Three infrared sensors look forward through the curved bumper of a floor robot. One cover has to protect and hide them.

- Seat in the bumper: a cylinder of 158.4 mm radius about an upright axis. Its outline, seen from the front, is 200.4 x 16.4 mm with 5 mm corners.
- The bumper's face round it has a radius of 159.9 mm at the upper edge and 160.2 at the lower.
- Sensors look out straight ahead and 28 degrees to each side, through openings 24 x 10 mm. Their hoods are stuck to the back of this part.
- It must pass infrared light but look black.
- The bumper strikes furniture all day; this part must not take the blow or get scratched by it.
- 100,000 a year.

Infrared has to pass and visible light must not, so I mould the cover in polycarbonate with a dark dye that lets infrared through. PC also survives a stray knock from a chair leg better than acrylic.

It is one curved strip, 200 x 16 mm seen from the front, with 0.2 mm of play all round in its seat. A single strip covers all three openings, and the lands between them give it a broad area for glue. The sensors' hoods stick to the same smooth back.

The wall is 1.2 mm everywhere, so the sensors look through an even thickness. That puts its face at a radius of 159.6 mm, between 0.3 and 0.5 mm behind the bumper's. Flat furniture then touches the bumper and not the window.

At its ends the strip turns about 39 degrees from the front, so it draws straight forward from a two-part mould. The parting runs within the wall's edge, and both optical faces stay free of a line.

CAD program (CadQuery, mm):

```python
"""Bumper window, drawn upside down: z runs down from the robot's top, the front is -y, and the seat's upright axis is at x = y = 0."""

import math
import cadquery as cq

DRAFT = 1
SEAM = 50
BUMPER_R = 160.5
STRIP_Z = (52.4, 55.2)
WINDOW_X = 100
WINDOW_Z = (17, 33)
WINDOW_T, WINDOW_SUNK = 1.2, 0.4  # the window lies behind the face that hits


def tan(angle):
    return math.tan(math.radians(angle))


def wall_r(outer, z, top=SEAM):
    """The radius at z of a side wall that is widest at z = top, its lower end in use."""
    return outer - (top - z) * tan(DRAFT)


WINDOW_R = wall_r(BUMPER_R, sum(WINDOW_Z) / 2, STRIP_Z[0]) - WINDOW_SUNK - WINDOW_T

window_outline = (
    cq.Workplane("XZ", origin=(0, -100, sum(WINDOW_Z) / 2))
    .rect(2 * WINDOW_X, WINDOW_Z[1] - WINDOW_Z[0])
    .extrude(100)
    .edges("|Y")
    .fillet(5)
)

window = (
    cq.Workplane("XY")
    .circle(WINDOW_R + WINDOW_T)
    .circle(WINDOW_R)
    .extrude(SEAM)
    .intersect(window_outline)
)

result = window
```
